- Connects a push-on lead to one end of a stack of surge-suppressor plates.
- Measured from the stack's axis.
- Inside: an insulating tube, 10 across, passes through the tab.
- Faces: a square plate, 26 a side, on one side and an insulating disc, 26 across, on the other, pressed together by the stack's nuts.
- Lead: a receptacle for a 4.8 × 0.8 quick-connect tab with a detent hole. It grips 6.5 of the tab's length and must stay at least 3 clear of the plates' edge.
- Carries leakage current, and short surges when the plates conduct.
- 6,000 a year.

The receptacle fixes the strip at 0.8 mm and the tongue at 4.8 mm wide. Brass C260 conducts well, is springy enough to be pushed on and off, and stamps cleanly. A compound die pierces and blanks it in one stroke, and tin plating protects the contact.

The inner end is a washer 20 mm across with a 10.3 mm bore, an easy fit on the tube. It lies on the plate with some 230 mm², ample for surges.

The tongue reaches 23 mm from the axis. The plates end at 13 and the receptacle covers the last 6.5, so 3.5 mm stays clear between them. The detent hole is 1.4 mm across, 3.2 from the tip. Corners have a 1 mm radius, including those where tongue meets washer.

CAD program (build123d, mm):

```python
"""Terminal tab."""

from build123d import *

CORNER_R = 1
STACK_BORE = 10.3
SPACER_D = 20
TAB_W, TAB_T, TAB_REACH = 4.8, 0.8, 23
DETENT_D, DETENT_X = 1.4, TAB_REACH - 3.2

with BuildPart() as part:
    with BuildSketch():
        Circle(SPACER_D / 2)
        Rectangle(TAB_REACH, TAB_W, align=(Align.MIN, Align.CENTER))
        fillet(vertices(), CORNER_R)
        Circle(STACK_BORE / 2, mode=Mode.SUBTRACT)
        with Locations((DETENT_X, 0)):
            Circle(DETENT_D / 2, mode=Mode.SUBTRACT)
    extrude(amount=TAB_T)

result = part.part
```
